This pinion drives the output wheel of a micro servo and turns together with a larger steel wheel. Zero is that wheel's underside.

- Steel wheel: 1.2 mm thick, round 2.5 mm bore, yield about 750 MPa. It must not slip.
- Output wheel: brass, 21 teeth, module 0.4, 25 degrees, shift -0.04, from 1.4 to 4.7, axis 5.7 mm away; ratio 3 : 1.
- Axle: fixed hardened pin, 1.2 mm.
- Above: the cover's boss at 4.7.

Stall puts 0.11 N m through it and 68 N on its teeth; it runs at up to 273 rpm, greased. Play at the axle shows at the arm, so hold it near 0.015 mm. Make 30,000 a year.

The ratio gives 7 teeth. A shift of +0.3 brings the pair to the 5.7 mm centre distance and thickens the small pinion's roots. Between root and bore 0.41 mm of steel remains.

I cut it from 42CrMo4 bar already at 30 HRC: turned, reamed to 1.215 mm and hobbed. Pressing it into the wheel, 0.05 mm tight, squeezes the bore, so it is reamed through to 1.215 mm once more after that. With no hardening to follow, it then keeps its 0.015 mm of play.

The teeth run to 4.65, which leaves 0.05 mm under the cover's boss. Below 1.2 the same teeth are turned down to 2.55 mm. They press into the wheel's 2.5 mm bore like a knurl, so neither part needs a keyed shape or clocking.

Seven ribs, 0.025 mm deep over 1.05 mm, carry 110 / 1.275 = 86 N on 0.184 mm², or about 470 MPa. That is below the wheel's yield, but the joint should be proved by a torque test.

The model, in OpenSCAD:

```openscad
// Third pinion. Its origin is on the wheel's top face, 1.2 mm above the brief's zero.

$fn = 96;
eps = 0.01;

BACKLASH = 0.008;  // off each tooth

// thick at the root, for the brass output wheel
OUTPUT_MODULE = 0.4;
OUTPUT_PRESSURE_ANGLE = 25;

PIN_D = 1.2;
RUNNING_PLAY = 0.015;
THRUST_PLAY = 0.05;
OUTPUT_GAP = 0.2;
COLLAR_BITE = 0.05;
THIRD_WHEEL_FACE = 1.2;
THIRD_WHEEL_BORE = 2.5;
OUTPUT_WHEEL_FACE = 3.3;
EDGE_BREAK = 0.1;

// The pinion of a compound gear reaches from its wheel up to what lies over it.
teeth = 7;
shift = 0.3;
tip_d = 3.75;
face = OUTPUT_GAP + OUTPUT_WHEEL_FACE - THRUST_PLAY;
bore = PIN_D + RUNNING_PLAY;

// a pinion's teeth, turned down, bite into its wheel's round bore like a knurl
collar_d = THIRD_WHEEL_BORE + COLLAR_BITE;
collar_l = THIRD_WHEEL_FACE;

arc_steps = 12;

function at(r, turn) = [r * cos(turn), r * sin(turn)];

// Centre of the circle through three points
function arc_centre(a, b, c) =
    let (
        u = b - a,
        v = c - a,
        d = 2 * (u.x * v.y - u.y * v.x)
    )
    a + [v.y * (u * u) - u.y * (v * v), u.x * (v * v) - v.x * (u * u)] / d;

// Arc from a through b to c, without its last point
function arc(a, b, c) =
    let (
        m = arc_centre(a, b, c),
        r = norm(a - m),
        start = atan2(a.y - m.y, a.x - m.x),
        end = atan2(c.y - m.y, c.x - m.x),
        sweep = (end - start + 540) % 360 - 180
    )
    [for (i = [0 : arc_steps - 1]) m + at(r, start + sweep * i / arc_steps)];

// Involute teeth with one tooth on +x.
module teeth() {
    angle = OUTPUT_PRESSURE_ANGLE;
    pitch_r = OUTPUT_MODULE * teeth / 2;
    base_r = pitch_r * cos(angle);
    tip_r = tip_d / 2;
    root_r = pitch_r - OUTPUT_MODULE * (1.25 - shift);
    thickness = OUTPUT_MODULE * (PI / 2 + 2 * shift * tan(angle)) - BACKLASH;
    foot_r = max(base_r, root_r);
    mid_r = (foot_r + tip_r) / 2;
    step = 360 / teeth;

    function half(r) =
        let (roll = acos(min(1, base_r / r)))
        (thickness / (2 * pitch_r) + tan(angle) - tan(roll)) * 180 / PI - angle + roll;

    foot = half(foot_r);
    mid = half(mid_r);
    tip = half(tip_r);

    polygon([
        for (k = [0 : teeth - 1])
            let (middle = k * step)
            each concat(
                arc(at(foot_r, middle - foot), at(mid_r, middle - mid), at(tip_r, middle - tip)),
                arc(at(tip_r, middle - tip), at(tip_r, middle), at(tip_r, middle + tip)),
                arc(at(tip_r, middle + tip), at(mid_r, middle + mid), at(foot_r, middle + foot)),
                [at(foot_r, middle + foot)],
                arc(at(root_r, middle + foot), at(root_r, middle + step / 2), at(root_r, middle + step - foot)),
                [at(root_r, middle + step - foot)]
            )
    ]);
}

// Bored blank with the turned collar below z = 0
module blank() {
    rotate_extrude()
        polygon([
            [bore / 2, -collar_l],
            [collar_d / 2 - EDGE_BREAK, -collar_l],
            [collar_d / 2, -collar_l + EDGE_BREAK],
            [collar_d / 2, 0],
            [tip_d, 0],
            [tip_d, face],
            [bore / 2, face]
        ]);
}

intersection() {
    blank();
    translate([0, 0, -collar_l - eps])
        linear_extrude(height = face + collar_l + 2 * eps)
            teeth();
}
```
